Behind the door of a flush panelboard is a recess, 239 x 631 mm, with the breakers' cover plate as its floor. This part is the recess's wall on the hinge side, and the ledge on which that edge of the door lands.

Datum: middle of the front, z = 0 at the back of the trim, to which the part is joined. The trim's opening ends at x = 124, the shut door at x = 123. The recess's wall belongs at x = 119.5, where the end pieces stop 0.5 mm short; their own walls lie between y = 315.5 and 317. The cover plate's face is at z = -31. The end pieces rest on it and set the depth, so this part mustn't touch it, but must come within 2.5 mm of it.

Two hinges, 51 mm long, sit at y = ±236. With the door shut, their leaves span x = 109 to 143, down to z = -1.2.

It bears only the door's edge as it shuts. Indoors, 2,000 a year.

Ledge and wall meet at a right angle, so a single bend makes both. I laser cut 1.5 mm DC01, bend it to an angle 650 mm long, spot weld it to the trim and powder coat the two together.

The flange is 18.5 mm wide. The trim covers 14 mm of it, which gives room for the welds. The other 4.5 mm shows in the opening, and the door laps it by 3.5 mm.

The wall reaches z = -30.7. That leaves 0.3 mm above the cover plate: the end pieces alone take the clamping, and the gap is far below 2.5 mm.

At 650 mm the angle runs 8 mm past the end pieces' walls at each end and so closes the corners.

The hinge leaves would strike flange and wall, so I cut both away over 54 mm at each hinge, 1.5 mm more than the leaf at either end. The cut is 4.5 mm deep. The bend ends at 3 mm, so a clean flat edge is left.

The part in build123d (millimetres):

```python
"""Hinge frame."""

from math import atan2, cos, degrees, radians, sin
from build123d import *

SHEET = 1.5
DOWN = (Align.CENTER, Align.CENTER, Align.MAX)


def turned(point, angle, about=(0, 0)):
    x, y, a = point[0] - about[0], point[1] - about[1], radians(angle)
    return about[0] + x * cos(a) - y * sin(a), about[1] + x * sin(a) + y * cos(a)


def polar(start, length, angle):
    return turned((start[0] + length, start[1]), angle, start)


def heading(a, b):
    return degrees(atan2(b[1] - a[1], b[0] - a[0]))


BOX_D = 115
FRAME_FLANGE, SIDE_FRAME_L = 18.5, 650
FRONT_Z = 84  # face of the dead front
HINGE_Y = 236
HINGE_L = 51
HINGE_NOTCH = HINGE_L + 3


def outline(*corners):
    """A polygon; a corner (x, y, r) is rounded."""
    with BuildSketch() as sketch:
        Polygon(*[c[:2] for c in corners], align=None)
        for x, y, r in (c for c in corners if len(c) == 3):
            fillet(sketch.vertices().sort_by_distance((x, y, 0))[0], r)
    return sketch.sketch


def strip(t, *line, radius=1):
    """The section of sheet that is bent along a middle line, with an inside radius of so many thicknesses."""
    ways = [heading(a, b) for a, b in zip(line, line[1:])]
    left, right = [], []
    for point, before, after in zip(line, ways[:1] + ways, ways + ways[-1:]):
        bend = (after - before + 180) % 360 - 180
        for edge, side in ((left, 1), (right, -1)):
            corner = polar(point, t / 2 / cos(radians(bend / 2)), before + bend / 2 + 90 * side)
            edge.append((*corner, t * (radius if bend * side > 0 else radius + 1)) if bend else corner)
    return outline(*right, *left[::-1])


def prism(sketch, start, end, plane=Plane.XY):
    """A sketch on a plane, extruded between two offsets from it."""
    with BuildPart() as part:
        with BuildSketch(plane.offset(start)):
            add(sketch)
        extrude(amount=end - start)
    return part.part


def across(sketch, width, plane=Plane.XY):
    return prism(sketch, -width / 2, width / 2, plane)


def side_frame():
    """An angle behind the trim: x = 0 is the recess's wall, z = 0 the ledge that the door shuts on."""
    mid = SHEET / 2
    return across(strip(SHEET, (FRAME_FLANGE, -mid), (mid, -mid), (mid, FRONT_Z - BOX_D + 0.3)), SIDE_FRAME_L, Plane.XZ)


with BuildPart() as frame:
    add(side_frame())
    with GridLocations(0, 2 * HINGE_Y, 1, 2):
        Box(2 * FRAME_FLANGE, HINGE_NOTCH, 4.5, align=DOWN, mode=Mode.SUBTRACT)

result = frame.part
```
